A camera socket, 29.5 mm in diameter, must hang from three rubber dampers, and its lock ring must not open by itself. The datum is the socket's axis, with z = 0 on the dampers' lower faces. The dampers are at (±56, -26) and (0, 62), with 6 mm necks for 2 mm of material. The socket has radial M2.5 threads at 25°, 120° and 228°, at z = -4.8. Below z = -7.8 turns the ring, 37.2 mm across and 38.3 mm over its grip ribs. It opens by 60° anticlockwise, seen from above; a lug on its top, 1.3 mm high and 17 to 18.5 mm from the axis, spans 257° to 265° when locked and can serve as a stop. An ear on its rim, x = -5 to -1.2 and y = -21 to -17, can be caught. Release is by a gloved finger from below. The camera pulls 18.5 N in a 3 g landing. Outdoors, 12,000 a year.

I combine the hanger, the ring's stops and its catch in one PA6-GF30 moulding, which is springy enough for a leaf and stiff enough for the spokes.

A hub 7.5 mm deep surrounds the socket and takes the three radial screws, whose holes are drilled after moulding. Spokes 3.2 mm wide run to the dampers, joined at their ends by thin bars. A front damper carries about 6.5 N. The spokes deepen from 2 mm at the eye to 7 mm at the hub, so the stress stays at or below about 20 MPa along their length.

A groove under the hub takes the ring's lug. Its two ends stop the ring after 60°.

The catch is a leaf 22 mm long and 1.6 mm thick. Its tooth drops 1.5 mm behind the ear, and a button below lifts it. Raising the tip 2 mm strains the root by 3 x 1.6 x 2 / (2 x 22²) = 1%, which this nylon bears repeatedly. The tooth slopes on one side, so the ring lifts it when closing.

The model, in CadQuery:

```python
"""Damper plate."""

import math
import cadquery as cq

M25_CLEAR = 2.9


def tan(degrees):
    return math.tan(math.radians(degrees))


DAMPERS = [(56, -26), (-56, -26), (0, 62)]
EYE_OD = 15
EYE_ID = 6
EYE_T = 2
PLATE_RING = 7.5
PORT_D = 29.5
RING_TOP = -7.8
RING_TURN = 60
COUPLING_D = 33.4
RING_BORE, RING_KEY = COUPLING_D / 2 + 0.2, (257, 265)
CATCH_X = (-1, 21)
CATCH_Y = (-23.4, -19.4)
CATCH_T = 1.6
CATCH_BITE = 1.5
PORT_SCREWS, PORT_SCREW_Z, PLATE_OD = (25, 120, 228), -4.8, 36  # uneven, so that the socket goes in one way only


def oblong(x0, x1, y0, y1, z, r=0):
    """A rectangle at height z, with corner radius r."""
    face = cq.Sketch().rect(x1 - x0, y1 - y0)
    if r:
        face = face.vertices().fillet(r).reset()
    return face.moved(cq.Location(cq.Vector((x0 + x1) / 2, (y0 + y1) / 2, z)))


def stack(first, last):
    """A block lofted from one oblong to another."""
    return cq.Workplane("XY").placeSketch(first, last).loft(ruled=True)


def pad(x0, x1, y0, y1, start, end, draft, r=0):
    """An oblong extruded from start to end, narrowing by the draft."""
    i = abs(end - start) * tan(draft)
    return stack(
        oblong(x0, x1, y0, y1, start, r),
        oblong(x0 + i, x1 - i, y0 + i, y1 - i, end, r and r - i),
    )


def peg(at, d, start, end, draft):
    """A round boss or core pin, d across at its start, narrowing by the draft."""
    height = abs(end - start)
    way = cq.Vector(0, 0, 1 if end > start else -1)
    return cq.Solid.makeCone(d / 2, d / 2 - height * tan(draft), height, cq.Vector(at[0], at[1], start), way)


def bar(a, b):
    """A straight bar from a to b."""
    length = math.hypot(b[0] - a[0], b[1] - a[1])
    angle = math.degrees(math.atan2(b[1] - a[1], b[0] - a[0]))
    return (
        pad(0, length, -1.8, 1.8, 0, -2.4, 2)
        .rotate((0, 0, 0), (0, 0, 1), angle)
        .translate((a[0], a[1], 0))
    )


def spoke(x, y):
    """A spoke that deepens toward the ring."""

    def section(deep):
        foot = 1.6 - deep * tan(2)
        return [(-1.6, 0), (1.6, 0), (foot, -deep), (-foot, -deep)]

    inner, outer = PORT_D / 2, math.hypot(x, y) - 5
    return (
        cq.Workplane("YZ", origin=(inner, 0, 0))
        .polyline(section(PLATE_RING - 0.3)).close()
        .workplane(offset=outer - inner)
        .polyline(section(EYE_T)).close()
        .loft(ruled=True)
        .rotate((0, 0, 0), (0, 0, 1), math.degrees(math.atan2(y, x)))
    )


def catch():
    """The leaf with its tooth and button, on a post between the front bar and a spoke."""
    (tip, root), (front, back), low, tooth = CATCH_X, CATCH_Y, -PLATE_RING, RING_TOP - CATCH_BITE
    return (
        pad(root + 0.2, root + 3.8, DAMPERS[0][1], -10.7, 0, -2.2, 2)
        .union(stack(
            oblong(root, root + 4.4, front - 0.4, back + 0.4, 0),
            oblong(root - 0.1, root + 4.3, front - 0.3, back + 0.3, low),
        ))
        .union(pad(tip, root + 1, front, back, low + CATCH_T, low, 1))
        .union(stack(
            oblong(tip + 0.03, tip + 7, front + 0.03, back - 0.03, low),
            oblong(tip + 0.06, tip + 2.5, front + 0.06, back - 0.06, tooth),
        ))
        .union(pad(tip + 0.1, tip + 9, front + 0.1, front + 1.8, low, tooth - 4, 1, 0.5))
    )


plate = cq.Workplane(obj=peg((0, 0), PLATE_OD + 0.15, 0, -PLATE_RING, 1))
for a, b in zip(DAMPERS, DAMPERS[1:] + DAMPERS[:1]):
    plate = plate.union(bar(a, b))
for x, y in DAMPERS:
    plate = plate.union(spoke(x, y))

# guards beside the ring
for x in (19.5, -19.5):
    plate = plate.union(pad(x - 2.5, x + 2.5, -2.2, 2.2, 0, 0.4 - PLATE_RING, 1, 0.6))
for x in (20.7, -20.7):
    plate = plate.union(pad(x - 1.1, x + 1.1, -1.9, 1.9, 1 - PLATE_RING, RING_TOP - 4, 1, 0.6))

plate = plate.union(catch())
plate = plate.cut(peg((0, 0), PORT_D + 0.4, -PLATE_RING - 0.5, 0.5, 0.6))

# its ends stop the ring
r0, r1 = RING_BORE - 0.2, PLATE_OD / 2 + 1
z0, z1 = -PLATE_RING - 0.1, RING_TOP + 1.6
ring_path = (
    cq.Workplane("XZ")
    .polyline([(r0, z0), (r1, z0), (r1, z1), (r0, z1)]).close()
    .revolve(RING_KEY[1] + RING_TURN - RING_KEY[0], (0, 0, 0), (0, 1, 0))
    .rotate((0, 0, 0), (0, 0, 1), RING_KEY[0])
)
plate = plate.cut(ring_path)

# eyes, with a well for the damper's head on the other side
for at in DAMPERS:
    plate = (
        plate.union(peg(at, EYE_OD, 0, -EYE_T, 3))
        .cut(peg(at, 11, -8, -EYE_T, 3))
        .cut(peg(at, EYE_ID + 0.2, 0.5, -EYE_T - 0.5, 2))
    )

# radial screw holes through the ring
for angle in PORT_SCREWS:
    plate = plate.cut(
        cq.Workplane("YZ", origin=(PLATE_OD / 2 - 5, 0, PORT_SCREW_Z))
        .circle(M25_CLEAR / 2)
        .extrude(5.6)
        .rotate((0, 0, 0), (0, 0, 1), angle)
    )

result = plate
```
